Seals the joint between a wheel's bearing housing and the outside of a robot's painted steel wall.
- Housing: flat aluminium flange, 94 mm across, with a 62 mm spigot through a 62.3 mm hole in the wall.
- Four M8 screws on an 80 mm circle clamp the joint.
- The housing must stay square and tight under a chain pull of up to 6.9 kN, 50 mm inside the wall, so the joint may not settle or spring.
- Mud and spray outside, chain oil inside; IP54.
- Replaced whenever the housing comes off.
- Quantity: four to a robot, 800 a year.

Rubber or foam would seal more easily, but it would let the housing rock under the chain's pull and the screws lose their tension. I choose oil-proof gasket paper, 0.5 mm thick. It fills the coat's unevenness and hardly gives once clamped.

It covers the whole flange, 94 mm outside and 62.3 mm inside, so the clamping force spreads over the full face and the housing can't tip on a narrow ring. The inner edge matches the wall's hole and stays clear of the spigot.

Four 8.5 mm holes fit closely round the M8 screws, which hold the gasket in place during assembly. The flat shape is die cut from sheet, and being symmetric it can't be fitted wrongly.

The model, in build123d:

```python
"""Housing gasket."""

import math
from build123d import *

HOUSING_GASKET_T = 0.5
HOUSING_FLANGE_D = 94
HOUSING_PCD = 80
HOUSING_HOLE = 62.3


def bolt_circle(diameter, start=45):
    return [(diameter / 2 * math.cos(math.radians(start + 90 * k)), diameter / 2 * math.sin(math.radians(start + 90 * k))) for k in range(4)]


with BuildPart() as gasket:
    with BuildSketch():
        Circle(HOUSING_FLANGE_D / 2)
        Circle(HOUSING_HOLE / 2, mode=Mode.SUBTRACT)
        with Locations(*bolt_circle(HOUSING_PCD)):
            Circle(8.5 / 2, mode=Mode.SUBTRACT)
    extrude(amount=HOUSING_GASKET_T)

result = gasket.part
```
